The drone's rudder is too long for our printer, so it is made in two lengths. You have the upper one. The datum is the joint with the lower length, on the hinge line.

The hinge line leans 12° aft. The fixed fin tip above has a level underside, 147.5 mm up along that line. A hinge 4 mm thick reaches in at 105 mm; its eye has a 2.5 mm radius. A 2 mm carbon rod runs through it and ends at 135.5 mm. The rod must be free to slide here, as plastic grows in the sun and carbon doesn't.

The lower length has a hollow tongue that enters by 8 mm, between 2.7 and 19.1 mm behind the hinge line. Its section, to be continued, has a nose radius of 4 mm and tapers to 2 mm thick at 47 mm. The rudder swings 25° each way at up to 35 m/s. We make 60 a year.

Mass behind a hinge should be small, so this is a hollow shell with 0.8 mm walls, powder printed in PA12. The lower end is open: loose powder leaves there, and the tongue of the lower length is bonded into the front cell.

An inner web 19.7 mm behind the hinge line joins the two flanks and makes the front cell a closed box, which carries the twist. That twist is small, about 750 x 0.1455 x 0.047² x 0.3 = 0.07 N m at 35 m/s.

The rod runs in a short boss, with a 2.4 mm bore in which it can slide. A slot 4.8 mm wide goes right through the nose at the hinge, so the eye is free through the whole swing. Thin cheeks close the shell beside it.

The top has a 2.5 mm cap, cut at 12° so that it lies level, 2 mm below the fin tip.

The model, in build123d:

```python
"""Rudder top. x runs up the hinge line from the middle of the whole rudder, so the joint with the lower length, the datum, is at x = 60; y runs aft, z across the thickness."""

"""One length of a control surface. Each end is "shut", or "open", or has a "spigot" for the next length."""

import math
from collections import namedtuple
from build123d import *

WING_WALL = 0.9
PRINT_WALL = 1.5
SEAM = 0.16  # bond line at the rim of a shell, and on its outside
BOND = 0.06  # bond line on a face
POTTED = 0.2
Flank = namedtuple("Flank", "slope rise knee flat share")
TAIL_FLANK = Flank(0.064, 0.035, 0.09, 0, 0.68)
FIN_SWEEP = 12
FIN_COS = math.cos(math.radians(FIN_SWEEP))
EDGE = SEAM / 2 + WING_WALL  # half the trailing edge
Surface = namedtuple("Surface", "hinge cove web rod wall top bottom")
TAIL_SURFACE = Surface(47, 50.5, 53.5, 2, 0.8, TAIL_FLANK.slope, TAIL_FLANK.slope)
RUDDER_Z = (449, 851)
RUDDER_HINGES = (-165, 0, 165)
HINGE_SLOT = 4.8
SURFACE_WEB = 0.42
RUDDER_SEAM = 60
SPIGOT_L, SPIGOT_FROM, ROD_BOSS_L, SURFACE_CAP = 8, 2.5, 12, 2.5  # a hollow spigot joins two lengths; the rod lies in short bosses


def sin(degrees):
    return math.sin(math.radians(degrees))


def cos(degrees):
    return math.cos(math.radians(degrees))


def atan(slope):
    return math.degrees(math.atan(slope))


def block(x, y, z, place=Location()):
    """A box between limits along the three axes."""
    (x0, x1), (y0, y1), (z0, z1) = sorted(x), sorted(y), sorted(z)
    return place * Solid.make_box(x1 - x0, y1 - y0, z1 - z0, Plane((x0, y0, z0)))


def rod(d, z0, z1, place=Location()):
    """A cylinder between two heights."""
    return place * Solid.make_cylinder(d / 2, abs(z1 - z0), Plane((0, 0, min(z0, z1))))


def across(y, z):
    """A frame at y, z whose z axis runs along the span."""
    return Plane((0, y, z), x_dir=(0, 1, 0), z_dir=(1, 0, 0)).location


def rounded(corners, inset=0):
    """A face through corners (x, y, radius), listed anticlockwise, with its outline moved in by `inset`."""
    spots, arcs = [Vector(x, y) for x, y, _ in corners], []
    for k, (_, _, r) in enumerate(corners):
        into, out = (spots[k] - spots[k - 1]).normalized(), (spots[(k + 1) % len(spots)] - spots[k]).normalized()
        turn = math.atan2(into.cross(out).Z, into.dot(out))
        inward = (Vector(-into.Y, into.X) + Vector(-out.Y, out.X)).normalized()
        corner, r = spots[k] + inward * inset / math.cos(turn / 2), max(r - math.copysign(inset, turn), min(r, 3.5))
        reach, bulge = r * math.tan(abs(turn) / 2), math.copysign(r / math.cos(turn / 2) - r, turn)
        arcs.append((corner - into * reach, corner + inward * bulge, corner + out * reach))
    edges = []
    for before, (start, middle, end) in zip(arcs[-1:] + arcs, arcs):
        edges.append(Edge.make_line(before[2], start))
        if (end - start).length > 1e-6:
            edges.append(Edge.make_three_point_arc(start, middle, end))
    return Face(Wire(edges))


def window(x0, x1, y0, y1, r):
    return rounded([(x, y, r) for x, y in ((min(x0, x1), y0), (max(x0, x1), y0), (max(x0, x1), y1), (min(x0, x1), y1))])


def nose_circle(surface):
    """Height above the chord, and radius, of a control surface's round nose."""
    a, b = math.hypot(1, surface.top), math.hypot(1, surface.bottom)
    r = (2 * EDGE + (surface.top + surface.bottom) * surface.hinge) / (a + b)
    return EDGE + surface.top * surface.hinge - r * a, r


RUDDER_L = (RUDDER_Z[1] - RUDDER_Z[0]) / FIN_COS


def flanks(surface, y, inset=0):
    """Heights of a surface's lower and upper face, from its hinge line, at y behind it."""
    height, run = nose_circle(surface)[0], surface.hinge - y
    return (-EDGE - surface.bottom * run - height + inset, EDGE + surface.top * run - height - inset)


def surface_outline(surface, inset=0, end=0):
    r, a, b = nose_circle(surface)[1] - inset, atan(surface.top), atan(surface.bottom)
    low, high = flanks(surface, surface.hinge - end, inset)
    spots = [(r * sin(b), -r * cos(b)), (surface.hinge - end, low), (surface.hinge - end, high), (r * sin(a), r * cos(a))]
    return Face(Wire([*(Edge.make_line(p, q) for p, q in zip(spots, spots[1:])), Edge.make_three_point_arc(spots[-1], (-r, 0), spots[0])]))


def surface_cells(surface):
    """The two hollows of the section: x aft from the hinge line, y the thickness."""
    with BuildSketch() as cells:
        add(surface_outline(surface, surface.wall, 6))
        with Locations((SURFACE_WEB * surface.hinge, 0)):
            Rectangle(surface.wall, 40, mode=Mode.SUBTRACT)
    return cells.sketch


def spigot_outline(surface, gap):
    """What goes into the front hollow, behind the rod, with that gap all round."""
    front, back = SPIGOT_FROM + gap, SURFACE_WEB * surface.hinge - surface.wall / 2 - gap
    return rounded([(y, flanks(surface, y, surface.wall + gap)[k], 0) for y, k in ((front, 0), (back, 0), (back, 1), (front, 1))])


def hinge_slots(surface, hinges):
    with BuildSketch() as slots:
        for x in hinges:
            add(window(x - HINGE_SLOT / 2, x + HINGE_SLOT / 2, -nose_circle(surface)[1] - 5, surface.rod + 3, 1.7))
    return slots.sketch


def spanned(face, ends, mitres=(0, 0)):
    """A section drawn out between two places on the hinge line."""
    with BuildPart() as bar:
        extrude(Plane.YZ.offset(ends[0] - 20) * face, amount=ends[1] - ends[0] + 40, dir=(1, 0, 0))
        for x, mitre, inward in zip(ends, mitres, (1, -1)):
            split(bisect_by=Plane((x, 0, 0), z_dir=(inward * cos(mitre), -inward * sin(mitre), 0)))
    return bar.part


surface = TAIL_SURFACE
span = (RUDDER_SEAM, RUDDER_L / 2)
kinds = ("open", "shut")
hinges = RUDDER_HINGES
horns = ()
mitre = FIN_SWEEP

wall, outline, along = surface.wall, surface_outline(surface), across(0, 0)
ends = [x + inward * BOND * (kind == "spigot") for x, kind, inward in zip(span, kinds, (1, -1))]
mitres = [mitre * (kind == "shut") for kind in kinds]
hinges = [x for x in hinges if span[0] < x < span[1]]
with BuildPart() as flap:
    add(spanned(outline, ends, mitres))
    add(spanned(surface_cells(surface), [x + inward * (SURFACE_CAP if kind == "shut" else -1) for x, kind, inward in zip(ends, kinds, (1, -1))], mitres), mode=Mode.SUBTRACT)
    inside = spanned(surface_outline(surface, wall / 2, 6), ends)
    for x in (*hinges, *horns):  # a short web carries each boss, and cheeks close each hinge's slot
        add(rod(surface.rod + 3, x - ROD_BOSS_L / 2, x + ROD_BOSS_L / 2, along))
        add(inside & block((x - ROD_BOSS_L / 2, x + ROD_BOSS_L / 2), (-wall, wall), (-20, 20)))
    for x in hinges:
        add(inside & block((x - HINGE_SLOT / 2 - 1, x + HINGE_SLOT / 2 + 1), (-20, surface.rod + 4), (-20, 20)))
    for x, kind, inward in zip(ends, kinds, (1, -1)):
        if kind == "spigot":
            add(spanned(spigot_outline(surface, -wall / 2), sorted((x, x + inward * PRINT_WALL))))
            add(spanned(spigot_outline(surface, POTTED), sorted((x, x - inward * SPIGOT_L))))
            add(spanned(spigot_outline(surface, POTTED + wall), sorted((x + inward * PRINT_WALL, x - inward * SPIGOT_L))), mode=Mode.SUBTRACT)
    add(rod(surface.rod + 2 * POTTED, span[0] - 20, span[1] + 20, along), mode=Mode.SUBTRACT)
    extrude(hinge_slots(surface, hinges), amount=20, both=True, mode=Mode.SUBTRACT)

result = flap.part
```
